On the left upright of a soldering robot, the home switch's bracket must always be mounted at the same height, and the switch's three 1.4 mm wires need cover on their way up. The upright is a 40 x 20 mm slotted profile on a flat base; from the centre of its foot, x right, y back and z up, slots 6.25 mm wide at the mouth and 6.1 mm deep run up the front face (y = -10) at x = -10 and the outer face (x = -20) at y = 0. The bracket's lower edge, at x = -22.5 to -20 and y = -12 to 10, belongs at z = 86 and rests there only until its own screws are tight; the wires arrive along the base from the front, and 150 pieces are wanted a year.

The piece is a gauge and a wire cover in one. It stands on the base and is 86 mm high, so the fitter sets the bracket on its top and tightens the screws without measuring. It carries only hand pressure, and printed PETG is enough.

No fasteners are needed. One key runs in the front slot and stops it from moving sideways; a second, on a lip round the corner, runs in the outer slot and stops it from coming forward. It can only slide up and down, so it must go on before the upright's top is closed. The keys are 5.95 mm wide, which leaves 0.15 mm each side in the 6.25 mm mouth.

The front key is 2.6 mm deep and leaves 3.5 mm of the slot behind it for the wires. They enter through a notch 6 mm wide and 3 mm high at the foot. It is printed on its front face, which gives the visible side a smooth finish. The outer key then juts 3.5 mm from its lip with 7 mm of air beneath it, so it is printed on support, which is cleaned off to let the key slide.

CAD program (build123d, mm):

```python
"""Z riser. Slides down two slots of the upright, hides the switch lead and sets the switch's height."""

from build123d import *

CELL = 20
SLOT_MOUTH = 6.25
RISER_H, RISER_W, RISER_T = 86, 20, 4
SUB = Mode.SUBTRACT


def block(x0, x1, y0, y1, z0, z1, mode=Mode.ADD):
    with Locations(((x0 + x1) / 2, (y0 + y1) / 2, (z0 + z1) / 2)):
        Box(abs(x1 - x0), abs(y1 - y0), abs(z1 - z0), mode=mode)


def outline(corners, plane=Plane.XY):
    """A sketch through corners (u, v), rounded where one is (u, v, radius)."""
    with BuildSketch(plane) as sketch:
        points = [c[:2] for c in corners]
        turn = sum(a[0] * b[1] - a[1] * b[0] for a, b in zip(points, points[1:] + points[:1]))
        Polygon(*points[::1 if turn > 0 else -1], align=None)
        for u, v, radius in (c for c in corners if len(c) == 3):
            fillet(sketch.vertices().sort_by_distance((u, v, 0))[0], radius)
    return sketch.sketch


def rounded(u0, u1, v0, v1, radius, plane=Plane.XY):
    return outline([(u0, v0, radius), (u1, v0, radius), (u1, v1, radius), (u0, v1, radius)], plane)


side, face, key = -CELL, -CELL / 2, SLOT_MOUTH / 2 - 0.15
with BuildPart() as part:
    extrude(rounded(side - 3, side - 3 + RISER_W, face - RISER_T, face, 1), RISER_H)
    extrude(outline([(side - 2, face - 1), (side, face - 1), (side, -key), (side + 3.5, -key, 0.5), (side + 3.5, key, 0.5), (side, key), (side, 6), (side - 2, 6, 1)], Plane.XY.offset(22)), 36)
    block(-CELL / 2 - key, -CELL / 2 + key, face, face + 2.6, 12, RISER_H - 12)  # key in the front slot
    block(-CELL / 2 - 3, -CELL / 2 + 3, face - RISER_T, face, 0, 3, SUB)

result = part.part
```
